A pool robot must know whether it is under water, which it tells from a tiny current between two contacts 24 mm apart on its deck; 100,000 contacts are needed a year. Upward from the outer face of the sealed housing's 3 mm wall, each contact passes a 4.5 mm hole in the deck, whose top is at 14.5 mm, and must stand clear of it to touch the water. The wall has a 3.2 mm hole, a groove 5.6 mm across and 0.75 mm deep for a 3 × 1 mm O-ring, and, in a boss raised on its outer face, a hexagonal socket 7.25 mm across flats and 1.4 mm deep, with that face as its floor; inside, a 0.6 mm ring terminal and a 4 mm high M3 locknut go on. It stays in chlorinated water for years, and the joint must hold 0.3 bar.

A solid pin has no leak path through itself, so only its O-ring has to seal. 316 stainless survives chlorine while carrying a small current. At 100,000 a year the pin is cold formed: tail drawn down, collar upset, thread rolled.

The contact is 4 mm in diameter and 15.5 mm long, so it stands 1 mm above the deck and has 0.25 mm of room round it in the hole.

A hexagonal collar, 7 mm across flats and 1.5 mm thick, covers the groove and squeezes the 1 mm ring to 0.75 mm. Its flats sit in the socket, so the pin can't turn while the nut is tightened from inside.

The M3 tail is 9 mm long: 3 mm of wall, 0.6 mm of terminal and 4 mm of nut leave 1.4 mm over for a full thread. Both ends are chamfered.

CAD program (CadQuery, mm):

```python
"""Sensor pin."""

import math

import cadquery as cq

PAD_Z = 108.5
ARM_TOP = 94
PIN_D = 4
PIN_COLLAR = (7, 1.5)
SENSOR_TAIL = 9


def hexagon(x, y, z0, z1, across):
    """Its flats face along y."""
    return (
        cq.Workplane("XY", origin=(x, y, z0))
        .polygon(6, across / math.cos(math.pi / 6))
        .extrude(z1 - z0)
    )


SENSOR_PIN_L = PAD_Z + 1 - ARM_TOP
length = SENSOR_PIN_L
tail = SENSOR_TAIL

r, (collar, thick) = PIN_D / 2, PIN_COLLAR
pin = (
    cq.Workplane("XZ")
    .polyline([(0, -tail), (1.2, -tail), (1.5, 0.3 - tail), (1.5, 0), (r, 0), (r, length - 0.8), (r - 0.8, length), (0, length)])
    .close()
    .revolve(360, (0, 0), (0, 1))
    .union(hexagon(0, 0, 0, thick, collar))
)

result = pin
```
